The robot's wire feeder is live at welding voltage, and its bracket is earthed. Two M10 bolts hold one on the other, and each needs something to keep it off the feeder.

From the bracket's top face upward: an insulating plate, 0 to 4, then the feeder's metal foot, 4 to 10. Both have 13.5 holes. The bolt comes from above with a steel washer 20 across. The feeder's body rises 12 from the bolt's axis. The feeder weighs 3.9 kg and shakes with the arm. Metal dust settles on everything, so there must be no straight gap between bolt and foot. Shop air, 0 to 45 °C. Two to a robot, 800 a year.

The part must insulate in two directions, round the bolt's shank and under its washer, and stay hard under a tightened bolt. Phenolic laminate does that without creeping as a soft plastic would, but only under a limited torque. The washer presses on a ring from 13.5 to 20 across, 171 mm². The usual 48 N m of an M10 8.8 bolt would pull about 24 kN and press 140 MPa, near where laminated rod crushes. So the bolts are tightened to 15 N m above the lock nut's drag: 7.5 kN and 44 MPa, still far more pull than a 3.9 kg feeder needs. At 800 a year it is turned from rod and parted off.

The shank is 13 outside and 10.2 inside, so it drops into the 13.5 holes and over the bolt with a 1.4 mm wall. It is 8 long: 6 through the foot and 2 on into the insulating plate. That overlap closes the straight path for dust. It ends 2 above the bracket, so the bolt's pull goes through the collar and not down the thin shank.

The collar is 3 thick and 22 across. It reaches 1 mm past the washer all round, and clears the feeder's body by 1. That leaves the earthed washer 2 from the live body in a straight line, where metal dust can bridge them, and a flat collar doesn't guard that side. A rim as high as the bolt's head would keep the spanner off it. So before the feeder is fitted, its body gets polyester insulating tape beside each bolt, from the foot up to 30 high and 20 to either side of the bolt, round the body's end where that comes sooner. The tape is thin enough for the 1 mm gap. The nearest bare live metal is then the foot, 4 from the washer by way of the collar: 1 across its face and 3 down its edge.

The part in FreeCAD (millimetres):

```python
"""Feeder sleeve, drawn upside down: z = 0 is the collar's face under the washer, 13 above the bracket, and Z points down to the bracket."""

import FreeCAD as App
import Part
from FreeCAD import Vector

FEEDER_SLEEVE = (13, 22, 3, 11)  # the feeder's live body, 1 from the collar, is taped against dust


def sleeve(size, inside):
    """An insulating sleeve stands on its collar."""
    d, collar, t, length = size
    flange = Part.makeCylinder(collar / 2, t)
    body = Part.makeCylinder(d / 2, length - t, Vector(0, 0, t))
    bore = Part.makeCylinder(inside / 2, length)
    return flange.fuse(body).cut(bore).removeSplitter()


FEEDER_BUSH = sleeve(FEEDER_SLEEVE, 10.2)

result = FEEDER_BUSH
Part.show(result)
```
